A floor-cleaning robot needs a top lid over its dust bin, opened with one finger. Measure from the floor under the robot's centre, y forward, z up, in mm.

- It lies in a rim of radius 109.4 whose top is at z 58, over a deck at z 55.5. Total height stays under 70.
- Ahead of y 20 it belongs to a bumper, edge rounded by 0.8, which moves 3 back.
- It turns by 90° on two fixed 2 mm pins along x at (±23, 110.5, 49), also with the bumper pushed in.
- Two slots in the deck, from y 90.7 forward, let its hinge through: x ±21.3 to ±25.7 at the pins, and out to ±29.7 behind y 103.5. Behind them the deck's underside, at z 51.8, stops the open lid. The deck is hollowed to z 54.2 under the lid's thickened roots, and 12 wide round the magnets' steel heads. Ahead of the hinge stands the tub's wall, inside radius 115, top at z 41.
- A button of 29 x 24 rises through it at y 98.
- Two 8 x 3 magnets hold it, 0.6 above steel heads at (±40, -88, 52.4).
- Shut, it squeezes the bin's 4.5 thick foam pad, top at z 59.4, by a third.
- A finger pocket lies below it at y -101.
- Loads: 100 N from above; 2.5 N at its far edge when upright.
- Yearly need: 200,000.

The pins sit ahead of the lid and below the bumper, so a plain hinge leaf would hit the bumper's edge. With the bumper pushed in, that edge reaches 11.8 mm from the pins' axis at the necks' outer faces. Two goose necks therefore bow round the pins at an inside radius of 12 mm and end in closed eyes. Heels on them stop the lid upright.

The panel is 2 mm ABS, injection moulded against a polished cavity. Its front steps back to radius 104.5, which leaves 1.9 mm to the pushed bumper. Beside the button a square lower edge would still swing at 9.97 mm from the pins' axis, where the pushed bumper's edge reaches 10.08 mm. From neck to neck that edge is therefore bevelled by 0.5 mm, and swings at 10.33 mm. With the lid upright, webs in line with the pins' axis would overlap the bumper's lower edge by 0.05 mm, and by 0.4 mm if the bumper sags onto the deck, so their faces inside the bows are set back by 0.6 mm. A soft swell puts the underside at z 58 in the middle, so the pad is squeezed by 1.4 of its 4.5 mm.

A hood 51 mm wide rises to z 63 over the finger pocket. The necks broaden to 8 mm towards the panel. There they are cored from the side, so that no thick root sinks the glossy top. Eyes and cores need two slides.

CAD program (FreeCAD, mm):

```python
"""Lid."""

import FreeCAD as App
import Part
from FreeCAD import Vector
from math import cos, exp, radians, sin, sqrt, tan

SIDES = (-1, 1)  # left, right
WALL, THIN, RIB = 2, 1.6, 1.2
DRAFT, CORE_DRAFT = 1, 0.7
PIN_FREE = 2.15
TOP_Z = 58
LID_R, LID_FRONT_R, LID_STEP_Y, LID_STEP = 109, 104.5, 15, 7
LID_Z = TOP_Z - WALL
SWELL_ROWS = [(-120, 0), (-100, 0.3), (-70, 1.3), (-35, 1.9), (0, 2), (35, 1.8), (65, 0.9), (88, 0.1), (104, 0), (120, 0)]  # y, rise
SWELL_WIDTH = 40
HOOD_R, HOOD_Y, HOOD_Z, HOOD_SLOPE, HOOD_HALF, HOOD_BLEND = 64, -101.5, 63, 7, 25.5, 12
HINGE_Y = 110.5
HINGE_Z = 49
NECK_X, NECK_T, NECK_R, NECK_W, KNUCKLE_R, HEEL_R = 23.5, 4, 12, 7, 2.5, 23
NECK_BROAD, NECK_BROAD_END, HEEL_Z = 8, 7.5, 51.8  # the neck is broad from the lid to 7.5 short of its pin
ROOT_AT, ROOT_SIZE, ROOT_Z, ROOT_SLOPE, ROOT_RISE = (26.5, 71.5), (17, 46), 54.6, 70, 2  # the lid thickens behind each neck
BEVEL, WEB_BACK = 0.5, 0.6  # the panel's front edge and the necks' webs clear the pushed bumper
MAGNET_AT = (40, -88)
MAGNET_D = 8
MAGNET_H = 3
FOOT_AT = (76, -58)
BUTTON_Y = 98
SHIELD_FRONT, SHIELD_FRONT_R, SHIELD_FLANK_AT, SHIELD_FLANK_R = 11, 48, (11, 9.5), 26
SHIELD_CORNER_R, SHIELD_TIP_R = 5.5, 9
DECK_TOP = 55.5
TUB_TOP = 41


def lean(height, angle=DRAFT):
    return abs(height) * tan(radians(angle))


def leg(r, x):
    """The other leg of a right triangle with hypotenuse r."""
    return sqrt(r ** 2 - x ** 2)


def arc(centre, start, end):
    """The shorter arc about centre from start to end."""
    middle = (start - centre) + (end - centre)
    middle.normalize()
    return Part.Arc(start, centre + middle * (start - centre).Length, end).toShape()


def lines(*points):
    return Part.makePolygon(list(points)).Edges


def block(x, y, root, tip, w, l, angle=DRAFT):
    """A drafted pad or rib that is w by l at its tip."""
    more = lean(tip - root, angle)
    wedge = Part.makeWedge(-w / 2 - more, 0, -l / 2 - more, -l / 2, -w / 2,
                           w / 2 + more, abs(tip - root), l / 2 + more, l / 2, w / 2)
    wedge = wedge.rotated(Vector(0, 0, 0), Vector(1, 0, 0), 90 if tip > root else -90)
    return wedge.translated(Vector(x, y, root))


def post(x, y, root, tip, d, angle=CORE_DRAFT):
    """A drafted boss or cored hole that is d across at its tip."""
    radii = [d / 2 + lean(tip - root, angle), d / 2]
    return Part.makeCone(*(radii if tip > root else radii[::-1]), abs(tip - root), Vector(x, y, min(root, tip)))


def shield(more=0):
    """The button's outline about its stem, larger all round by more."""
    def towards(centre, point, r):
        way = point - centre
        way.normalize()
        return centre + way * r

    def flip(point):
        return Vector(-point.x, point.y, 0)

    front = Vector(0, SHIELD_FRONT - SHIELD_FRONT_R, 0)
    flank = Vector(-SHIELD_FLANK_AT[0], SHIELD_FLANK_AT[1], 0)
    # centres of the corner and tip fillets
    front_r, flank_r = SHIELD_FRONT_R - SHIELD_CORNER_R, SHIELD_FLANK_R - SHIELD_CORNER_R
    way = flank - front
    gap = way.Length
    way.normalize()
    along = (front_r ** 2 - flank_r ** 2 + gap ** 2) / (2 * gap)
    corner = front + way * along + Vector(way.y, -way.x, 0) * leg(front_r, along)
    tip = Vector(0, SHIELD_FLANK_AT[1] - leg(SHIELD_FLANK_R - SHIELD_TIP_R, SHIELD_FLANK_AT[0]), 0)

    a = towards(front, corner, SHIELD_FRONT_R + more)
    b = towards(flank, corner, SHIELD_FLANK_R + more)
    c = towards(flank, tip, SHIELD_FLANK_R + more)
    return Part.Face(Part.Wire([
        arc(front, flip(a), a),
        arc(corner, a, b),
        arc(flank, b, c),
        arc(tip, c, flip(c)),
        arc(flip(flank), flip(c), flip(b)),
        arc(flip(corner), flip(b), flip(a)),
    ]))


def hood():
    """The arched finger hood at the lid's rear, which sinks into the top towards the front."""
    sag = HOOD_R - sqrt(HOOD_R ** 2 - 34 ** 2)
    slope = radians(HOOD_SLOPE)
    rearward, up = Vector(0, -cos(slope), sin(slope)), Vector(0, sin(slope), cos(slope))
    top = Vector(0, HOOD_Y, HOOD_Z) + rearward * 12
    left, right = top + Vector(-34, 0, 0) - up * sag, top + Vector(34, 0, 0) - up * sag
    outline = Part.Wire([Part.Arc(left, top, right).toShape(), Part.makeLine(right, left)])
    return Part.Face(outline).extrude(rearward * -55)


def crown():
    """All that lies under the lid's top face: a soft swell, and the hood blended into it."""
    rows = []
    for y, rise in SWELL_ROWS:
        points = [Vector(x, y, TOP_Z + rise * exp(-(x / SWELL_WIDTH) ** 2)) for x in range(-120, 121, 20)]
        top = Part.BSplineCurve()
        top.interpolate(points)
        rows.append(Part.Wire([top.toShape()] + lines(points[-1], Vector(120, y, 40), Vector(-120, y, 40), points[0])))
    body = Part.makeLoft(rows, True, False, False, 8).fuse(hood())
    front = Part.Vertex(0, HOOD_Y + HOOD_HALF, TOP_Z)
    edge = min(body.Edges, key=lambda e: e.distToShape(front)[0])
    return body.makeFillet(HOOD_BLEND, [edge])


def neck_blade(side, thickness=NECK_T):
    """The drafted slab that a hinge's goose neck is cut from; a thicker one grows outboard."""
    return block(side * (NECK_X + (thickness - NECK_T) / 2), HINGE_Y - 5, LID_Z + 1, LID_Z - 30, thickness - 2 * lean(31, CORE_DRAFT), 40, angle=CORE_DRAFT)


def side_view(edges, x0, x1):
    """Extrudes an outline about the pin from x0 to x1."""
    return Part.Face(Part.Wire(edges)).translated(Vector(x0, 0, 0)).extrude(Vector(x1 - x0, 0, 0))


def neck_bow(end):
    """The bow of a goose neck about its pin, from the lid to end short of the pin."""
    pin = Vector(0, 0, 0)
    outer, up = NECK_R + NECK_W, LID_Z + 0.6 - HINGE_Z
    inner_top = Vector(0, -leg(NECK_R, up), up)
    inner_end = Vector(0, -end, -leg(NECK_R, end))
    outer_end = Vector(0, -end, -leg(outer, end))
    outer_side = Vector(0, -outer, 0)
    edges = [arc(pin, inner_top, inner_end)]
    edges += lines(inner_end, outer_end)
    edges += [arc(pin, outer_end, outer_side)]
    edges += lines(outer_side, Vector(0, -outer - lean(up), up), inner_top)
    return side_view(edges, -NECK_BROAD, NECK_BROAD)


def goose_neck():
    """The hinge's side view about its pin: bow, web and closed eye. The heel meets the deck when the lid is upright."""
    pin = Vector(0, 0, 0)
    outer, up, heel = NECK_R + NECK_W, LID_Z + 0.6 - HINGE_Z, HEEL_Z - HINGE_Z
    inner_top = Vector(0, -leg(NECK_R, up), up)
    outer_side = Vector(0, -outer, 0)

    # the web's upper face, with a fillet where it meets the bow
    down, off = Vector(0, -1, -1), Vector(0, 1, -1)
    down.normalize()
    off.normalize()
    web_eye = off * WEB_BACK + down * leg(KNUCKLE_R, WEB_BACK)
    centre = off * (WEB_BACK - WALL) + down * leg(NECK_R - WALL, WEB_BACK - WALL)
    web_end = centre + off * WALL
    bow_end = centre * (NECK_R / (NECK_R - WALL))

    # the front face, which runs into the eye
    bend, knee = Vector(0, 1.1, TUB_TOP + 1 - HINGE_Z), Vector(0, KNUCKLE_R - 0.5, 0)
    along = bend - knee
    along.normalize()
    nearest = knee - along * knee.dot(along)
    front_eye = nearest + along * leg(KNUCKLE_R, nearest.Length)

    heel_top = Vector(0, -heel, -leg(outer, heel))
    edges = [arc(pin, inner_top, bow_end), arc(centre, bow_end, web_end)]
    edges += lines(web_end, web_eye)
    edges += [Part.Arc(web_eye, Vector(0, 0, KNUCKLE_R), front_eye).toShape()]
    edges += lines(front_eye, bend, Vector(0, 0.8, -HEEL_R), Vector(0, -heel, -HEEL_R), heel_top)
    edges += [arc(pin, heel_top, outer_side)]
    edges += lines(outer_side, Vector(0, -outer - lean(up), up), inner_top)
    neck = side_view(edges, -NECK_BROAD, NECK_BROAD)
    return neck.cut(Part.makeCylinder(PIN_FREE / 2, 2 * NECK_BROAD, Vector(-NECK_BROAD, 0, 0), Vector(1, 0, 0)))


def neck_channel(side):
    """Cores the neck from its outer side, so that it leaves no sink in the lid's gloss."""
    pin = Vector(0, 0, 0)
    inner, outer, up = NECK_R + THIN, NECK_R + NECK_W - THIN, ROOT_Z - 0.3 - HINGE_Z
    end = NECK_BROAD_END + THIN
    inner_top, inner_end = Vector(0, -leg(inner, up), up), Vector(0, -end, -leg(inner, end))
    outer_top, outer_end = Vector(0, -leg(outer, up), up), Vector(0, -end, -leg(outer, end))
    edges = [arc(pin, inner_top, inner_end)]
    edges += lines(inner_end, outer_end)
    edges += [arc(pin, outer_end, outer_top)]
    edges += lines(outer_top, inner_top)
    x = side * (THIN - NECK_T / 2)
    return side_view(edges, x, x + side * NECK_BROAD)


def neck_root(side, root, tip):
    """The gentle pad that spreads a neck's load into the lid."""
    w, l = ROOT_SIZE
    height, reach = root - tip, (l - w) / 2
    r0, r1 = w / 2, w / 2 + lean(height, ROOT_SLOPE)
    end = Part.makeCone(r0, r1, height, Vector(0, reach, 0), Vector(0, 0, 1), 180)
    other_end = end.rotated(Vector(0, 0, 0), Vector(0, 0, 1), 180)
    section = Part.makePolygon([
        Vector(-r0, -reach, 0), Vector(r0, -reach, 0), Vector(r1, -reach, height),
        Vector(-r1, -reach, height), Vector(-r0, -reach, 0),
    ])
    middle = Part.Face(section).extrude(Vector(0, 2 * reach, 0))
    pad = middle.multiFuse([end, other_end]).removeSplitter()
    return pad.translated(Vector(side * ROOT_AT[0], ROOT_AT[1], tip))


step_x = sqrt(LID_R ** 2 - LID_STEP_Y ** 2)
front_y = LID_STEP_Y + LID_STEP
front_x = sqrt(LID_FRONT_R ** 2 - front_y ** 2)
hood_y = -sqrt(LID_R ** 2 - HOOD_HALF ** 2)

z = LID_Z - WALL
edges = [
    Part.Arc(Vector(front_x, front_y, z), Vector(0, LID_FRONT_R, z), Vector(-front_x, front_y, z)).toShape(),
    Part.Arc(Vector(-HOOD_HALF, hood_y, z), Vector(0, HOOD_Y, z), Vector(HOOD_HALF, hood_y, z)).toShape(),
]
for side in SIDES:
    step = Vector(side * step_x, LID_STEP_Y, z)
    edges.append(Part.makeLine(Vector(side * front_x, front_y, z), step))
    edges.append(Part.Arc(step, Vector(side * LID_R, 0, z), Vector(side * HOOD_HALF, hood_y, z)).toShape())
lid = Part.Face(Part.Wire(Part.sortEdges(edges)[0])).extrude(Vector(0, 0, 12))
lid = lid.cut(shield(0.8).translated(Vector(0, BUTTON_Y, z - 1)).extrude(Vector(0, 0, 14)))
under_top = crown()
lid = lid.common(under_top)

# the room under it, less two pads that run out towards the rear
pivot = Vector(0, ROOT_AT[1] + ROOT_SIZE[1] / 2, ROOT_Z)
pads = [neck_root(side, TOP_Z, ROOT_Z).rotated(pivot, Vector(1, 0, 0), -ROOT_RISE) for side in SIDES]
lid = lid.cut(under_top.translated(Vector(0, 0, -WALL)).cut(pads))

# bevel under the front edge, from neck to neck
bevel = block(0, LID_FRONT_R, LID_Z - 1, LID_Z + 1, 2 * NECK_X, 20)
lid = lid.cut(bevel.cut(post(0, 0, LID_Z + 2, LID_Z - 2, 2 * (LID_FRONT_R - BEVEL - 2), 45)))

for side in SIDES:  # goose necks, feet and magnet cups
    hinge = Vector(side * NECK_X, HINGE_Y, HINGE_Z)
    necks = [
        outline.translated(hinge).common(neck_blade(side, thickness))
        for outline, thickness in ((goose_neck(), NECK_T), (neck_bow(NECK_BROAD_END), NECK_BROAD))
    ]
    lid = lid.fuse(necks[0]).fuse(necks[1])
    lid = lid.cut(neck_channel(side).translated(hinge))
    x, y = side * MAGNET_AT[0], MAGNET_AT[1]
    lid = lid.fuse(post(side * FOOT_AT[0], FOOT_AT[1], LID_Z + 1, DECK_TOP, 3))
    lid = lid.fuse(post(x, y, LID_Z + 1, LID_Z - MAGNET_H, MAGNET_D + 2 * RIB))
    # the magnet's seat with its lead-in chamfer
    mouth, d = LID_Z - MAGNET_H, MAGNET_D + 0.1
    lid = lid.cut(Part.makeCylinder(d / 2, MAGNET_H, Vector(x, y, mouth)))
    lid = lid.cut(post(x, y, mouth, mouth + 0.5, d - 0.3, 45))

result = lid.removeSplitter()
Part.show(result)
```
